- Closes one end of a magnet rotor and gives metal that can be drilled away for balancing.
- Datum: end face of the rotor's 38 mm steel core.
- Shaft seat beyond that face: 30.06 mm across (u6, 30.048 to 30.061), steel.
- Magnets end level with the datum; they are 53.4 mm across and rest against this part while their bond cures.
- A glass band 0.3 mm thick is wound over the magnets and must run 4 mm onto this part without a step.
- The rotor enters a stator bore of 55 mm.
- It must not short-circuit the magnets' flux at their ends.
- 3,000 rpm, up to about 110 °C.
- At most 25 mm along the shaft.
- 3,000 a year, two to a rotor.

Steel would lead flux round the magnets' ends, so the ring is aluminium, 6061-T6, which also drills quickly. It is a plain turned part, bored and parted from bar.

The bore is 30 on a 30.06 seat. Heated to 170 °C it opens by 23 × 10⁻⁶ × 30 × 150 = 0.10 and slips on. At 110 °C the aluminium gains 0.03 on the steel, so half of the 0.06 interference remains. But the seat may be as small as 30.048, and a usual H7 bore as large as 30.021: that leaves 0.027 cold and nothing at 110 °C. The bore must therefore be held to M7, 29.979 to 30.000. Then at least 0.048 − 0.031 = 0.017 remains hot, and no key or screw is needed. The tightest pair, with 0.082 of interference, still slips on at 170 °C with 0.02 to spare.

The outside is 53.4, level with the magnets, so the band runs on smoothly. The ring is 8 wide: the band covers 4, and the rest stays bare. Between bore and rim there are 11.7 of metal to drill from the end face. Edges are broken by 0.5.

The part in build123d (millimetres):

```python
"""Balance ring."""

from build123d import *

LEAD_IN = 0.5
ROTOR_D = 54
BAND = 0.3
MAGNET_D = ROTOR_D - 2 * BAND
RING_BORE, RING_WIDTH = 30, 8


def half_section(points, rounded=0):
    """Half of a turned shape from (diameter, z) corners, to revolve about Z."""
    with BuildSketch(Plane.XZ) as section:
        with BuildLine():
            Polyline([(d / 2, z) for d, z in points], close=True)
        make_face()
        if rounded:
            fillet(section.vertices(), rounded)
    return section.sketch


def ring_section(bore, outside, z0, z1, edge=0):
    """Half section of a plain ring, its four edges broken by edge."""
    if not edge:
        return half_section([(bore, z0), (outside, z0), (outside, z1), (bore, z1)])
    a, b = bore + 2 * edge, outside - 2 * edge
    return half_section([(a, z0), (b, z0), (outside, z0 + edge), (outside, z1 - edge), (b, z1), (a, z1), (bore, z1 - edge), (bore, z0 + edge)])


with BuildPart() as ring:
    revolve(ring_section(RING_BORE, MAGNET_D, 0, RING_WIDTH, LEAD_IN), Axis.Z)

result = ring.part
```
